- An amphibious robot's hull has a round nose: 4 mm ABS skin, outside radius 40 mm, between walls 220 mm apart inside. This part backs the skin from within.
- Datum: the nose's axis; angles are measured up from its foremost line, x from the middle.
- Deck and bottom skins butt at -52°. The joint must be bridged and watertight. The round ends at -70°.
- Outside covers, 2 mm thick, are held by twelve M4 x 12 screws, bedded in sealant because their holes lead into the dry hull:
  - at +24°: x ±14.5, ±38.5, ±96.5
  - at -42°: x ±29.5, ±53, ±82
- A camera looks out at 0°, x 0, through a tube of 7.6 mm. Its mounting ears lie at radius 24.
- Loads: knocks from reeds and stones on the covers.
- Under water at times, -20 to +70 °C.
- Quantity: 5 a year.

Three jobs fall on the same curve: lapping the seam, holding the cover screws and carrying the camera. One bent strip does all three.

It is 6 mm ABS, so it bonds to the skin like with like. A 12 mm screw spends 2 mm in the cover and 4 in the skin, which leaves 6 for the thread, the length of an M4 insert.

The outside radius is 36 mm, to fit the skin, and the inside is 30. That leaves 6 mm between the doubler and the camera's ears for their supports.

The strip runs from +40° to -70°. Below the seam it laps 18°, or 11 mm at its outer face, and stops where the round ends. At 218 mm wide it clears each wall by 1 mm, so that a strip sawn or bonded slightly off still lets the wall go home. A strip of 212 mm would leave 4 mm of the seam at each wall without a lap. Over the last millimetre gap-filling methacrylate alone bridges the seam. Just before each wall goes on, a bead is laid in the corner between the strip's end and the skins, 10 mm to both sides of the seam, and the wall presses it into the gap.

The blank is a plain rectangle, sawn or routed from sheet and bent hot. A laser would melt ABS of this thickness and give off hydrogen cyanide. The twelve 5 mm insert holes and the 8.5 mm lens hole are drilled after bending, square to the curve.

The model, in FreeCAD:

```python
"""Bow doubler. Laps the bow seam, and holds the camera and the inserts for the cover screws."""

import math
import FreeCAD as App
import Part
from FreeCAD import Vector

SKIN = 4
NOSE_R = 40
FOOT_SLOPE = 20
DOUBLER, DOUBLER_X, DOUBLER_ARC = 6, 109, (40, FOOT_SLOPE - 90)  # ends 1 mm from each wall; methacrylate fills the gap
COVER_SCREW_ARC = (24, -42)
COVER_X = 67.5
SIDE_COVER, MIDDLE_COVER = ((76, 39), (29, 14.5)), ((39, 75), (14.5, 29.5))
CAMERA_ARC = 0
LENS_D = 8
COVER_SCREWS = [(x + way * half, arc) for x, cover in ((-COVER_X, SIDE_COVER), (0, MIDDLE_COVER), (COVER_X, SIDE_COVER))
                for half, arc in zip(cover[1], COVER_SCREW_ARC) for way in (-1, 1)]
INSERT_D = {3: 4, 4: 5}


def polar(x, radius, angle):
    return Vector(x, radius * math.cos(math.radians(angle)), radius * math.sin(math.radians(angle)))


def nose_section(x, radius, thickness, top, bottom):
    """A strip that is bent round the nose, about the nose's own axis."""
    angles = (180 - top, 180 - (top + bottom) / 2, 180 - bottom)
    inner, outer = ([polar(x, r, a) for a in angles] for r in (radius, radius + thickness))
    edges = [
        Part.Arc(*inner).toShape(),
        Part.LineSegment(inner[2], outer[2]).toShape(),
        Part.Arc(*reversed(outer)).toShape(),
        Part.LineSegment(outer[0], inner[0]).toShape(),
    ]
    return Part.Face(Part.Wire(edges))


def on_nose(x, arc, radius):
    """A point on the nose, arc degrees above its tip, and the direction that looks out from it."""
    return polar(x, radius, 180 - arc), polar(0, 1, 180 - arc)


section = nose_section(-DOUBLER_X, NOSE_R - SKIN - DOUBLER, DOUBLER, *DOUBLER_ARC)
doubler = section.extrude(Vector(2 * DOUBLER_X, 0, 0))

holes = []
for x, arc, d in [(x, arc, INSERT_D[4]) for x, arc in COVER_SCREWS] + [(0, CAMERA_ARC, LENS_D + 0.5)]:
    start, out = on_nose(x, arc, NOSE_R - SKIN - 2 * DOUBLER)
    holes.append(Part.makeCylinder(d / 2, 3 * DOUBLER, start, out))
doubler = doubler.cut(holes)

result = doubler
Part.show(result)
```
